The pull-out shelves of our vacuum oven are a loop of 11.1 mm stainless rod with wire mesh on top. Four of these bars cross each loop and carry the mesh.

Take the side rods' axes as z = 0 and the shelf's middle as x = 0. The side rods run at x = -390.4 and 390.4. The mesh lies on the tops of the loop's front and rear rods, at z = 5.6, and must rest on the bars too. It ends at x = -369 and 369, short of the side rods. The side rods slide in channels fixed to the chamber. These reach inward to x = 381 on either side, and their inside is open from z = -7.1 to 8.0. A tray on the shelf below reaches up to z = -25. Under the lower shelf, the chamber's floor lies at that height.

Half of a shelf's 15 kg, 74 N, may rest on the middle of one bar. It works in vacuum at 200 °C: no copper, zinc or paint. 3,600 a year.

The bar has to be deep in the middle for stiffness and shallow at the ends, where it enters the channels. A laser-cut blank of 3.04 mm 304 on edge gives both, bare, so nothing can flake off.

Over the middle 680 mm it is 18 mm deep. With 74 N in the middle of 770 mm, the stress is 74 x 770 / 4 / (3.04 x 18² / 6) = 87 MPa. At 7 mm deep throughout it would be over 570 MPa, past yield. Its lower edge lies 12.6 mm above the tray or floor below. The 74 N bends it by 74 x 770³ / (48 x 193,000 x 3.04 x 18³ / 12) = 2.5 mm, which leaves 10 mm.

Each end runs out over a 30 mm taper into a tongue 7 mm deep and 16 mm long. The tongue passes inside the channel with over 2 mm of clearance above and 5 mm below.

The ends are cut to the rod's curve and reach 1 mm round it. That locates the bar for welding, level with the rods' tops.

The part in FreeCAD (millimetres):

```python
"""Shelf bar. Stands on edge from side rod to side rod; its tongues are coped to the rods, and pass inside the channels."""

import math

import FreeCAD as App
import Part
from FreeCAD import Vector

WALL = 3.04
BREAK = 0.5  # radius at the tips of the ends
SHELF_W = 792
SHELF_ROD = 11.112
BAR_H = 18
BAR_TONGUE = (16, 7)
BAR_TAPER = 30
BAR_COPE = 1

ROD_X = (SHELF_W - SHELF_ROD) / 2

(length, height), top = BAR_TONGUE, SHELF_ROD / 2
end = ROD_X - SHELF_ROD / 2 + BAR_COPE

# The cope is an arc of the rod's circle, from the end face to the underside of the tongue
radius = SHELF_ROD / 2
cope_top = math.sqrt(radius**2 - (ROD_X - end) ** 2)
cope_bottom = ROD_X - math.sqrt(radius**2 - (top - height) ** 2)
half = [
    (end, top),
    (end, cope_top),
    (ROD_X - radius, 0),
    (cope_bottom, top - height),
    (end - length, top - height),
    (end - length - BAR_TAPER, top - BAR_H),
]
points = [Vector(x, -WALL / 2, z) for x, z in half + [(-x, z) for x, z in half[::-1]]]

profile = Part.Wire([
    Part.Arc(*points[1:4]).toShape(),
    Part.makePolygon(points[3:9]),
    Part.Arc(*points[8:11]).toShape(),
    Part.makePolygon(points[10:] + points[:2]),
])
bar = Part.Face(profile).extrude(Vector(0, WALL, 0))

# Edges through the thickness are centred on y = 0
tips = [
    e for e in bar.Edges
    if abs(e.CenterOfMass.y) < 1e-6 and abs(e.CenterOfMass.x) > end - BAR_COPE * 0.9
]
result = bar.makeFillet(BREAK, tips)
Part.show(result)
```
